Where a drone's plastic canopy meets a metal corner block, its upright edge is exposed to hands and to the evening hose-down, and it needs a cover. The block's face is flat and 60 mm high, with two M4 threads one above the other, 38 mm apart. Measured level from them, the face ends after 13.7 mm. From that corner the canopy's side runs on, turned 45° outward from the face; it lies 1 to 2 mm behind the corner, and its edge begins 3 to 6 mm past it. The edge stands from 26 mm below the middle of the two threads to 35 mm above it. The cover carries no load beyond knocks and water. There are four to an aircraft, 2,400 a year.

Two flat surfaces at 45° call for a strip with one bend. I cut it by laser from 2 mm 5052-H32, which bends without cracking at an inside radius of 2 mm, and anodise it against the spray.

The strip is 70 mm high, 35 mm each way from the middle of the threads, because the canopy's edge reaches that far up. A strip of 54 mm would stay 3 mm inside the block's top and bottom edges, but it would end 27 mm above that middle and leave the top 8 mm of the canopy's edge bare. At 70 mm it stands 5 mm past the block at both ends, where nothing is in its way. Its flat part reaches from 7 mm behind the screws to the block's corner. The other leg is 13 mm long and follows the canopy's side, lapping the edge by about 8 mm or more. It stands just clear of the plastic, so the canopy can move a little without being scratched.

Two 4.5 mm holes take the M4 screws. The part is the same upside down, so it fits left and right corners alike.

CAD program (FreeCAD, mm):

```python
"""Canopy strip."""

import math
import FreeCAD as App
import Part
from FreeCAD import Vector

CLEAR = {3: 3.4, 4: 4.5, 5: 5.5, 8: 8.5}  # clearance holes for M3, M4, M5 and M8 screws
STRIP_T = 2
STRIP_H = 70  # 35 each way from the middle of the threads, as far as the canopy's edge reaches up
STRIP_V = -60
STRIP_Z = 19


def sin(angle):
    return math.sin(math.radians(angle))


def cos(angle):
    return math.cos(math.radians(angle))


def sheet_section(line, thickness, radius):
    """The section of a bent sheet, from the corners of its middle line."""
    start, corner, end = [Vector(-STRIP_H / 2, y, z) for y, z in line]
    come, go = (corner - start).normalize(), (end - corner).normalize()
    come_up, go_up = Vector(1, 0, 0).cross(come), Vector(1, 0, 0).cross(go)
    half_up = (come_up + go_up).normalize()
    middle = radius + thickness / 2
    centre = corner - come * (middle * math.tan(come.getAngle(go) / 2)) + come_up * middle
    inner = [centre - up * radius for up in (go_up, half_up, come_up)]
    outer = [centre - up * (radius + thickness) for up in (come_up, half_up, go_up)]
    start_low, start_high = start - come_up * (thickness / 2), start + come_up * (thickness / 2)
    end_low, end_high = end - go_up * (thickness / 2), end + go_up * (thickness / 2)
    edges = [
        Part.LineSegment(start_low, outer[0]).toShape(),
        Part.Arc(*outer).toShape(),
        Part.LineSegment(outer[2], end_low).toShape(),
        Part.LineSegment(end_low, end_high).toShape(),
        Part.LineSegment(end_high, inner[0]).toShape(),
        Part.Arc(*inner).toShape(),
        Part.LineSegment(inner[2], start_high).toShape(),
        Part.LineSegment(start_high, start_low).toShape(),
    ]
    return Part.Face(Part.Wire(edges))


STRIP_LINE = [(-STRIP_V - 7, STRIP_T / 2), (-STRIP_V + 14, STRIP_T / 2), (-STRIP_V + 14 + 13 * cos(45), STRIP_T / 2 + 13 * sin(45))]


def make_canopy_strip():
    """Lies on the block's outer face, z = 0, and covers the canopy's edge. x is the height, from the middle of the threads; y runs toward the canopy, with the threads at y = 60."""
    strip = sheet_section(STRIP_LINE, STRIP_T, STRIP_T).extrude(Vector(STRIP_H, 0, 0))
    for x in (STRIP_Z, -STRIP_Z):
        strip = strip.cut(Part.makeCylinder(CLEAR[4] / 2, STRIP_T, Vector(x, -STRIP_V, 0)))
    return strip


result = make_canopy_strip()
Part.show(result)
```
